- Upper front rail of a portal frame over a machine table. It closes the frame and holds the top edges of three neighbours.
- Datum: x from the machine's needle line, heights from the rail's own middle; mm.
- Welded between two 40 mm square uprights whose inner faces are at x −360 and x 380. A 40 mm square tie meets its back at x −103.
- Roof on top: M4 at x −60 and 310, on the centre line.
- Mounting plate in front: M6 at x −228 and −125, height 0. It pulls forward with about 33 N.
- Front panel: M5 at x −89, 59 and 252, height 12. Its top edge is flush with the rail's top, at height 20.
- 60 a year; painted.

A piece of 40 × 40 × 2.5 mm tube, sawn to 740 mm, matches the uprights, so the welded corners come out flush and panel and roof lie flat.

The load is slight. The 33 N pull acts about 183 mm from one end and gives 33 × 183 × 557 / 740 = 4,550 N mm. Over 4,190 mm³, the rounded corners allowed for, that is 1.1 MPa.

The screws need more thought than the strength. The wall is too thin for threads and the inside cannot be reached once the ends are welded, so every screw gets a blind rivet nut, set after coating. That means holes of 6 mm for M4, 7 mm for M5 and 9 mm for M6.

The panel's holes sit 8 mm below the top edge. At 7 mm in diameter they just stay on the flat, clear of the tube's 4 mm corner. All seven are drilled in a jig before welding.

The model, in build123d:

```python
"""Front top beam."""

import math
from build123d import *

RIVET_NUT = {4: (6, 11, 6), 5: (7, 12, 7), 6: (9, 14, 8)}  # flush: hole, length, thread length
TUBE, TUBE_WALL, TUBE_R = 40, 2.5, 4
HALF = TUBE / 2
FRAME_X = (-380, 400)
SPAN = (FRAME_X[0] + HALF, FRAME_X[1] - HALF)
PORTAL_Y, PORTAL_H, BEAM_Z = (115, 335), 750, (500, 730)
SOFFIT = BEAM_Z[0] - HALF
SKIRT_SCREW_Z = (-75, -235)
TOP_SCREW_Y = 28
DUCT_SCREW_Z = (100, 400)
CROSS_DUCT_SCREWS = [(-290, 12), (-130, 12)]
VALVE_X = 190
VALVE_PITCH = 100
PANEL_Z = (SOFFIT, PORTAL_H)
PANEL_EDGE = 8
PANEL_SCREW_X, PANEL_SCREW_Z = (-89, 59, 252), (PANEL_Z[0] + PANEL_EDGE, sum(PANEL_Z) / 2, PANEL_Z[1] - PANEL_EDGE)
BOX_SCREW_X = (-60, 310)
FRAME_EARTH_X = 70
PLINTH_EARTH_X = -320
LAMP_Y = 170
LAMP_HOLES = 44
BOBBIN_X = -190
MOUNT_SCREW_X = (-228, -125)
DRYER_AT = (61, -45, 411)
GRIP_AT = (170, 91)
GRIP_DROOP = 33
DRYER_ROD_Z = -29
STUD_ALONG = 52
STUD_X = round(DRYER_AT[0] + GRIP_AT[0] + STUD_ALONG * math.cos(math.radians(GRIP_DROOP)) + DRYER_ROD_Z * math.sin(math.radians(GRIP_DROOP)), 2)
HANGER_HOLES = 26
HOSE_AT = (-118, 50)
HOSE_SCREW_Y = (-8, 8)
TENSIONER_X = 38
FIBRE_GUIDE_AT = (-20, 125)
BEAM_GUIDE_AT = (-140, -10)


def way(side):
    """The unit vector of "+x", "-z" and so on."""
    return Vector(*[(axis == side[1]) * (1 if side[0] == "+" else -1) for axis in "xyz"])


def on(side, level, *points):
    """Places on the face at that level which looks toward side; points give the other two coordinates."""
    k = "xyz".index(side[1])
    return [Plane((*p[:k], level, *p[k:]), way("+x" if k else "+y"), way(side)).location for p in points or [(0, 0)]]


def at(side, level, point=(0, 0)):
    return on(side, level, point)[0]


def about(size, middle=0):
    return middle - size / 2, middle + size / 2


def turned(*profile, places=(Location(),), mode=Mode.ADD):
    """A profile of (radius, height) revolved about z at each place."""
    with BuildPart() as body:
        with BuildSketch(Plane.XZ):
            with BuildLine():
                Polyline(*profile, close=True)
            make_face()
        revolve(axis=Axis.Z)
    with Locations(*places):
        add(body.part, mode=mode)


def drill(places, d, depth):
    turned((0, 0), (d / 2, 0), (d / 2, -depth), (0, -depth), places=places, mode=Mode.SUBTRACT)


def square_tube(side, ends):
    with BuildSketch(Plane(at(side, ends[0]))) as section:
        RectangleRounded(TUBE, TUBE, TUBE_R)
        RectangleRounded(TUBE - 2 * TUBE_WALL, TUBE - 2 * TUBE_WALL, TUBE_R - TUBE_WALL, mode=Mode.SUBTRACT)
    extrude(section.sketch, amount=ends[1] - ends[0])


BOX_ROW, MOUNT_ROW = ([(x, 0) for x in row] for row in (BOX_SCREW_X, MOUNT_SCREW_X))
TUBE_NUTS = {  # the rivet nuts of each tube: thread, face, places
    "Plinth leg": [(4, side, [(0, z) for z in SKIRT_SCREW_Z]) for side in ("-x", "-y")],
    "Side member": [(6, "+z", [(0, TOP_SCREW_Y)])],
    "Table support": [(6, "+z", [(0, 0)])],
    "Rear bearer": [(4, "+y", [(x, 0) for x in (*about(VALVE_PITCH, VALVE_X), PLINTH_EARTH_X)])],
    "Right upright": [(5, "-y", [(0, z) for z in PANEL_SCREW_Z])],
    "Rear upright": [(4, "+x", [(0, z) for z in DUCT_SCREW_Z])],
    "Lamp tie": [(4, "+z", [(0, y) for y in about(LAMP_HOLES, LAMP_Y)])],
    "Front top beam": [(4, "+z", BOX_ROW), (6, "-y", MOUNT_ROW), (5, "-y", [(x, HALF - PANEL_EDGE) for x in PANEL_SCREW_X])],
    "Front low beam": [(4, "+z", BOX_ROW), (6, "-y", MOUNT_ROW), (5, "-y", [(x, PANEL_EDGE - HALF) for x in PANEL_SCREW_X]),
                       (5, "-z", [(x, 0) for x in about(HANGER_HOLES, STUD_X)]), (4, "+y", [BEAM_GUIDE_AT]),
                       (4, "-z", [*[(x, y) for x in (HOSE_AT[0], TENSIONER_X) for y in HOSE_SCREW_Y], (FIBRE_GUIDE_AT[0], FIBRE_GUIDE_AT[1] - PORTAL_Y[0])])],
    "Rear top beam": [(4, "+z", BOX_ROW), (4, "+y", BOX_ROW), (4, "-z", [(BOBBIN_X, 0)])],
    "Rear low beam": [(4, "+z", [*BOX_ROW, (FRAME_EARTH_X, 0)]), (4, "+y", BOX_ROW), (4, "-y", CROSS_DUCT_SCREWS)],
}


def nut_seats(tube):
    return [(m, on(side, HALF if side[0] == "+" else -HALF, *points)) for m, side, points in TUBE_NUTS[tube]]


def rivet_nut_holes(tube):
    for m, seats in nut_seats(tube):
        drill(seats, RIVET_NUT[m][0], TUBE_WALL)


name = "Front top beam"

with BuildPart() as beam:
    square_tube("+x", SPAN)
    rivet_nut_holes(name)

result = beam.part
```
